This housing joins the elbow joint (J3) of a welding robot to the forearm's roll joint (J4), and carries a 7 kg wire feeder. Origin on the J3 axis in the middle plane; x forward, y along J3, z up.

- J3 reducer: seat y = −32, facing −y, 124 mm spigot, 145 mm flange, sixteen M6 on 135 mm.
- J3 motor: face y = 12, 95 mm pilot, four M8 on 130 mm; 35 × 50 × 8 shaft seal.
- J4 reducer: axis z = 135, seat x = 68, 60 mm spigot, eight M5 threads on 84 mm, screwed from behind.
- J4 motor plate: three M6 at x = 0, (y, z) = (±35, 182), (−35, 94). The 60 mm motor sits at (68, 117), belted to J4.
- Feeder tray: M6 at x = −12 and 36, y = ±32, z = 214.
- Stop buffer: 44 mm, radius 106, on the upper arm (inner face y = −60), 80° below forward when that arm is upright; 3.9 kN.
- J3 travel: −105° to 75° from the level forearm, counted downward; the buffer meets its lugs 3° further on.
- J3 peak torque: 412 N m.
- Keep out spatter.
- 300 a year.

Two crossing joints and a belt room call for a hollow, irregular body that the shoulder must carry. I cast it in A356, in sand round two cores: one for the belt case, one for the J3 reducer.

The J3 barrel is 164 mm across, with 8 mm of wall round the reducer's flange. The belt case above has 7 mm walls and bulges to one side, where the J4 motor sits. It is open at the rear, so belt, pulley and motor plate go in there and a gasketed cover closes it. Three posts inside carry the plate.

The J4 seat is a 14 mm wall faced on both sides, because its screws come from within the case. A 68 mm wide web ties this case to the barrel, where the forearm's moment passes.

Cast lugs beside the barrel meet the buffer. The feeder stands on a milled pad on top. Machining takes five set-ups.

The part in CadQuery (millimetres):

```python
"""Elbow housing."""

import math
import cadquery as cq

ELBOW_RISE = 135
TRAVEL = {"J3": (-105, 75)}
J3_NOTCH_AT = (-62, -46)
J4_NOTCH_R = 73
STOCK = 3  # on the machined faces of castings
DRAFT = 1.5
LEAD_IN = 0.5
NOTCH_W, NOTCH_L, NOTCH_DEPTH, NOTCH_PAD = 8, 10, 6, 18  # the pad is the width of a cast lug that carries a notch
PITCH = {5: 0.8, 6: 1, 8: 1.25}
CLEAR = {5: 5.5}
SQUARE_TO = {"x": ("YZ", 1), "y": ("XZ", -1), "z": ("XY", 1)}  # the plane square to each axis, and the sense of its normal


def polar(r, angle, centre=(0, 0)):
    return centre[0] + r * math.cos(math.radians(angle)), centre[1] + r * math.sin(math.radians(angle))


def ring(pcd, count, start=0, centre=(0, 0)):
    return [polar(pcd / 2, start + 360 * k / count, centre) for k in range(count)]


def grid(us, vs):
    return [(u, v) for u in us for v in vs]


def both(size):
    return -size, size


def box(u0, u1, v0, v1, r=0):
    return [(u0, v0, r), (u1, v0, r), (u1, v1, r), (u0, v1, r)]


def outline(points):
    """A sketch through (u, v) corners; a third number rounds the corner."""
    corners = [p[:2] for p in points]
    sketch = cq.Sketch().polygon([*corners, corners[0]])
    for u, v, size in (p for p in points if len(p) == 3 and p[2]):
        sketch = sketch.reset().vertices(cq.selectors.NearestToPointSelector((u, v, 0))).fillet(size)
    return sketch.reset()


def prism(points, axis, start, end, taper=0):
    """Extrudes an outline along an axis from start to end, with draft."""
    plane, sense = SQUARE_TO[axis]
    return cq.Workplane(plane).workplane(offset=sense * start).placeSketch(outline(points)).extrude(sense * (end - start), taper=taper)


def spin(profile, axis, centre=(0, 0)):
    """The solid of a profile of (diameter, place along the axis) corners, about the x or y axis through centre."""
    if axis == "x":
        plane = cq.Workplane("YX", origin=(0, centre[0], centre[1]))
    else:
        plane = cq.Workplane("XY", origin=(centre[0], 0, centre[1]))
    return plane.placeSketch(outline([(d / 2, *rest) for d, *rest in profile])).revolve(360, (0, 0, 0), (0, 1, 0))


def bore(axis, start, end, d, centre=(0, 0), lead=LEAD_IN):
    mouth = [(d + 2 * lead, start), (d, start + math.copysign(lead, end - start))] if lead else [(d, start)]
    return spin([(0, start), *mouth, (d, end), (0, end)], axis, centre)


def drilled(axis, start, end, points, d):
    plane, sense = SQUARE_TO[axis]
    return cq.Workplane(plane).workplane(offset=sense * start).pushPoints(points).circle(d / 2).extrude(sense * (end - start))


def tapped(axis, start, end, points, size, fine=None):
    """Threaded holes; fine is the pitch of a fine thread. The core is drilled three pitches deeper."""
    pitch = fine or PITCH[size]
    core = round(size - pitch + 0.01, 1)
    deep = end + math.copysign(3 * pitch, end - start)
    return drilled(axis, start, end, points, size).union(drilled(axis, start, deep, points, core))


def notch(floor, angle):
    """The outline of a zero notch in the edge of a face, open toward that angle. An axis stands at zero when one 8 mm gauge pin lies in both notches of its pair."""
    return [(*polar(NOTCH_W / 2, angle + side, polar(run, angle, floor)), 3.2) for run, side in ((0, 90), (0, -90), (18, -90), (18, 90))]


M110_PILOT_D, M110_PCD, M110_SCREW, M110_SCREWS = 95, 130, 8, 4  # J3
RV20E_FLANGE_D, RV20E_PILOT_D, RV20E_PILOT_L = 145, 124, 18  # J3
RV20E_CASE_PCD, RV20E_CASE_SCREWS, RV20E_CASE_SCREW = 135, 16, 6
RV20E_INPUT_D = 35
ROLL_FIXED_D = 112
ROLL_PILOT = 60
J3_SEAL = (RV20E_INPUT_D, 50, 8)
J3_BUFFER_D = 44

ARM_Y = -60  # the upper arm's inner face
BARREL_Y = ARM_Y + 3
OVERRUN = 3
J3_SEAT_Y, J3_MOTOR_Y = -32, 12
J3_BUFFER_R, J3_BUFFER_ANGLE = 106, -80
J4_AT = (0, ELBOW_RISE)
ELBOW_BARREL_D = 164
CASE_REAR = -30
CASE_FRONT = 58
J4_SEAT_X = 68
PAD_Z = 214
CASE = [(-56, 75, 14), (110, 75, 14), (110, 160, 14), (58, 160, 8), (58, 200, 14), (-56, 200, 14)]
CASE_ROOM = [(-49, 82, 8), (103, 82, 8), (103, 153, 8), (51, 153, 12), (51, 193, 8), (-49, 193, 8)]
J4_POSTS = [(-35, 182), (35, 182), (-35, 94)]
J4_PLATE_X = 0
ELBOW_COVER_SCREWS = [(-16, 207), (16, 207), (42, 68), (88, 68)]
ELBOW_COVER_BOSSES = [box(y - 8, y + 8, z - 7, z + 20, 6) for y, z in ELBOW_COVER_SCREWS[2:]]  # for the two lower screws
WEB, WEB_Y = [(0, 20), (79, 20), (CASE_FRONT + 5, 88), (0, 88)], (-56, 12)  # joins the case's walls to the barrel
TRAY_SCREWS = grid((-12, 36), both(32))
J3_BORE_FLOOR = J3_SEAT_Y + RV20E_PILOT_L + 1
J3_PILOT_FLOOR = J3_MOTOR_Y - 6
J3_SEAL_FLOOR = J3_PILOT_FLOOR - J3_SEAL[2]
J4_SCREW_SEAT_X = J4_SEAT_X - 14
ELBOW_REAR = [(-70, 74.5, 11), (20, 74.5), (20, 59), (124, 59, 11), (124, 232, 11), (-70, 232, 11)]
ELBOW_PLATE_SEAT = [(-48, 83, 8), (102, 83, 8), (102, 152, 8), (50, 152, 12), (50, 192, 8), (-48, 192, 8)]
ELBOW_LUG = box(45, J4_NOTCH_R + NOTCH_DEPTH + 1, *(ELBOW_RISE + z for z in both(NOTCH_PAD / 2)), 3)  # carries the J4 notch


def elbow_body():
    """The elbow housing as cast, without its cores. The parting is x = 0."""
    up, down = (J3_BUFFER_ANGLE + limit for limit in TRAVEL["J3"])
    body = spin([(0, BARREL_Y), (ELBOW_BARREL_D, BARREL_Y, 2), (ELBOW_BARREL_D, J3_MOTOR_Y + 6), (0, J3_MOTOR_Y + 6)], "y")
    body = body.cut(prism([(-90, J3_MOTOR_Y + 2), (0, J3_MOTOR_Y + 5), (90, J3_MOTOR_Y + 2), (90, J3_MOTOR_Y + 8), (-90, J3_MOTOR_Y + 8)], "z", *both(90)))  # draft on the motor pad
    body = body.union(prism(CASE, "x", 0, CASE_FRONT, DRAFT).faces(">X").edges().fillet(5))
    body = body.union(prism(CASE, "x", 0, CASE_REAR - STOCK, DRAFT))
    body = body.union(prism(ELBOW_LUG, "x", CASE_FRONT - 1, J4_SEAT_X - 1, DRAFT))
    for end in (CASE_REAR - STOCK, CASE_FRONT - 8):
        body = body.union(prism(box(-44, 44, PAD_Z - 22, PAD_Z + 4, 6), "x", 0, end, DRAFT))
    for boss in ELBOW_COVER_BOSSES:
        for end in (CASE_REAR - STOCK, 10):
            body = body.union(prism(boss, "x", 0, end, DRAFT))
    body = body.union(spin([(0, CASE_FRONT - 6), (ROLL_FIXED_D - 2, CASE_FRONT - 6), (ROLL_FIXED_D - 4, J4_SEAT_X + STOCK), (0, J4_SEAT_X + STOCK)], "x", J4_AT))
    web = prism(box(*WEB_Y, 10, 100, 4), "x", 0, ELBOW_BARREL_D / 2, DRAFT).intersect(prism(WEB, "y", *WEB_Y))
    body = body.union(web)
    body = body.union(prism(box(*WEB_Y, 60, 100, 4), "x", 0, CASE_REAR - STOCK, DRAFT))
    front, rear = polar(J3_BUFFER_R, down + OVERRUN), polar(J3_BUFFER_R, up - OVERRUN)
    for (x, z), thick in ((front, 28), (rear, 34)):  # lugs that meet the J3 buffer
        face = z + J3_BUFFER_D / 2 - abs(x) * math.tan(math.radians(DRAFT))
        body = body.union(prism(box(BARREL_Y + 1, -10, face, face + thick, 5), "x", 0, x + math.copysign(8, x), DRAFT))
    return body


def elbow_room():
    """The belt case, with three posts for the J4 motor plate."""
    room = prism(CASE_ROOM, "x", CASE_REAR - STOCK - 1, J4_SCREW_SEAT_X - STOCK, 0.5)
    for y, z in J4_POSTS:
        dy, dz = math.copysign(18, y), math.copysign(18, z - ELBOW_RISE)
        room = room.cut(prism(box(*sorted((y - dy / 2.8, y + dy)), *sorted((z - dz / 2.8, z + dz)), 6), "x", J4_PLATE_X - STOCK, CASE_FRONT))
    return room


def elbow_j3_room():
    """The recess for the J3 reducer."""
    seat, chamber = RV20E_FLANGE_D + 3 - 2 * STOCK, RV20E_PILOT_D - 2 * STOCK
    return spin([(0, BARREL_Y - 1), (seat, BARREL_Y - 1), (seat, J3_SEAT_Y - STOCK), (chamber, J3_SEAT_Y - STOCK), (chamber, J3_BORE_FLOOR + 1), (0, J3_BORE_FLOOR + 1)], "y")


elbow = elbow_body().cut(elbow_room()).cut(elbow_j3_room())

# J3 reducer
elbow = (
    elbow
    .cut(bore("y", BARREL_Y - 1, J3_SEAT_Y, RV20E_FLANGE_D + 3, lead=0))
    .cut(bore("y", J3_SEAT_Y, J3_BORE_FLOOR, RV20E_PILOT_D, lead=1))
    .cut(tapped("y", J3_SEAT_Y, J3_SEAT_Y + 16, ring(RV20E_CASE_PCD, RV20E_CASE_SCREWS), RV20E_CASE_SCREW))
)

# J3 motor
elbow = (
    elbow
    .cut(prism(box(-100, 100, -100, 59, 11), "y", J3_MOTOR_Y, J3_MOTOR_Y + 10))
    .cut(bore("y", J3_MOTOR_Y, J3_PILOT_FLOOR, M110_PILOT_D))
    .cut(bore("y", J3_PILOT_FLOOR, J3_SEAL_FLOOR, J3_SEAL[1]))
    .cut(bore("y", J3_SEAL_FLOOR, J3_BORE_FLOOR, RV20E_INPUT_D + 4, lead=0))
    .cut(tapped("y", J3_MOTOR_Y, J3_MOTOR_Y - 15, ring(M110_PCD, M110_SCREWS, 45), M110_SCREW))
    .cut(tapped("y", J3_MOTOR_Y, J3_MOTOR_Y - 24, [polar(64, -78.75)], 10, fine=1))  # opens beside the reducer's case, between two screws
)

# J4 seat
elbow = (
    elbow
    .cut(bore("x", J4_SEAT_X + STOCK, J4_SEAT_X, ROLL_FIXED_D + 8, J4_AT, lead=0))
    .cut(bore("x", J4_SEAT_X, J4_SEAT_X - 18, ROLL_PILOT, J4_AT))
    .cut(drilled("x", J4_SEAT_X, J4_SCREW_SEAT_X, ring(84, 8, 22.5, J4_AT), CLEAR[5]))
)

# belt case
elbow = (
    elbow
    .cut(prism(ELBOW_REAR, "x", CASE_REAR, CASE_REAR - 6))
    .cut(bore("x", J4_SCREW_SEAT_X - STOCK, J4_SCREW_SEAT_X, 94, J4_AT, lead=0))
    .cut(prism(ELBOW_PLATE_SEAT, "x", J4_PLATE_X, J4_PLATE_X - STOCK - 1))
    .cut(tapped("x", J4_PLATE_X, J4_PLATE_X + 13, J4_POSTS, 6))
    .cut(tapped("x", CASE_REAR, CASE_REAR + 12, ELBOW_COVER_SCREWS, 5))
)

# top pad and zero notches
elbow = (
    elbow
    .cut(prism(box(CASE_REAR - 16, CASE_FRONT + 10, *both(60), 11), "z", PAD_Z, PAD_Z + 7))
    .cut(tapped("z", PAD_Z, PAD_Z - 14, TRAY_SCREWS, 6))
    .cut(prism(notch(J3_NOTCH_AT, 180), "y", BARREL_Y + NOTCH_L, BARREL_Y - STOCK))
    .cut(prism(notch((J4_NOTCH_R, ELBOW_RISE), 0), "x", CASE_FRONT + 1, J4_SEAT_X + STOCK))
)

result = elbow
```
